Between the drive chain and the bristles of a snow-clearing robot's brush stands the inner wall of the chain's cover, 40 a year, which keeps flying snow off the chain. With the brush's axis as datum, the cover's folded rim, to which the wall is welded, reaches from 68 mm ahead to 380 behind and from 60 below to 70 above, with 4 mm outside corners. The whole cover is lowered from above over two shafts already in place: the brush's, with a 70 mm hub and, 1.6 mm beside the wall, screw heads that sweep a 104 mm circle, and the motor's, 326.5 mm behind and 15 above, with a 65 mm hub. To tighten the chain, the brush slides up to 4 mm either way from there, forward and slightly up or back and slightly down, while the cover stays where it is.

This is a flat wall that only has to stop snow, so 2 mm aluminium 5052 is enough. It is cut by laser in one pass and welds to the cover's rim. The outline follows that rim, 448 by 130 mm.

Round holes would mean taking both shafts out to fit the cover. Instead I cut two slots that are open at the bottom and end in a half circle round each shaft, so the cover drops straight down over them.

The brush's slot is 112 mm wide. The hub alone would need far less, but the screw heads turn only 1.6 mm from the wall, and the slot keeps 4 mm clear of their circle while the brush is in the middle of its slide. At either end of the slide next to nothing of that is left, and only the 1.6 mm beside the wall keeps the heads off it. At the motor there are no such heads, so 72 mm leaves 3.5 mm round the hub and lets less snow in.

The part in CadQuery (millimetres):

```python
"""Inner cover plate. Walls the chain off from the bristles; on their side, a disc on the brush's end and the plate that carries the motor stand before its slots.

Drawn with x to the rear, y up and z toward the bristles; the brush's axis is at x = -640, y = 260, not at the origin."""

import math
import cadquery as cq


def sin(angle):
    return math.sin(math.radians(angle))


def cos(angle):
    return math.cos(math.radians(angle))


CHAIN_08B = (12.7, 8.51, 7.75, 14.5, 4.45, 17, 11.81, 7.2)
BRUSH_TEETH = (20, 25)
BRUSH_LINKS = 74
SKIN = 2
BRUSH_D = 520
BRUSH_Y = -640
BRUSH_Z = BRUSH_D / 2
COVER_Y = (-708, -260)
COVER_Z = (200, 330)
COVER_SLOTS = ((112, 72), (54, 24))
BRUSH_MOTOR_Z = 275


def chain_centres(chain, teeth, links):
    """Distance between the sprockets of a taut chain."""
    r1, r2 = [chain[0] / 2 / sin(180 / n) for n in teeth]
    lean = 0
    for _ in range(12):
        centres = (links - teeth[0] * (0.5 + lean / 180) - teeth[1] * (0.5 - lean / 180)) * chain[0] / 2 / cos(lean)
        lean = math.degrees(math.asin((r1 - r2) / centres))
    return centres


BRUSH_RUN = chain_centres(CHAIN_08B, BRUSH_TEETH, BRUSH_LINKS)
BRUSH_MOTOR_AT = (BRUSH_Y + math.sqrt(BRUSH_RUN ** 2 - (BRUSH_MOTOR_Z - BRUSH_Z) ** 2), BRUSH_MOTOR_Z)


def cover_plate(slots):
    (front, rear), (bottom, top) = COVER_Y, COVER_Z
    plate = (
        cq.Workplane("XY", origin=(front, bottom, 0))
        .box(rear - front, top - bottom, SKIN, centered=False)
        .edges("|Z")
        .fillet(2 * SKIN)
    )
    for (y, z), width in zip(((BRUSH_Y, BRUSH_Z), BRUSH_MOTOR_AT), slots):
        slot = (
            cq.Workplane("XY")
            .center(y, z - (top - bottom) / 2)
            .slot2D(top - bottom + width, width, 90)
            .extrude(SKIN)
        )
        plate = plate.cut(slot)
    return plate


result = cover_plate(COVER_SLOTS[0])
```
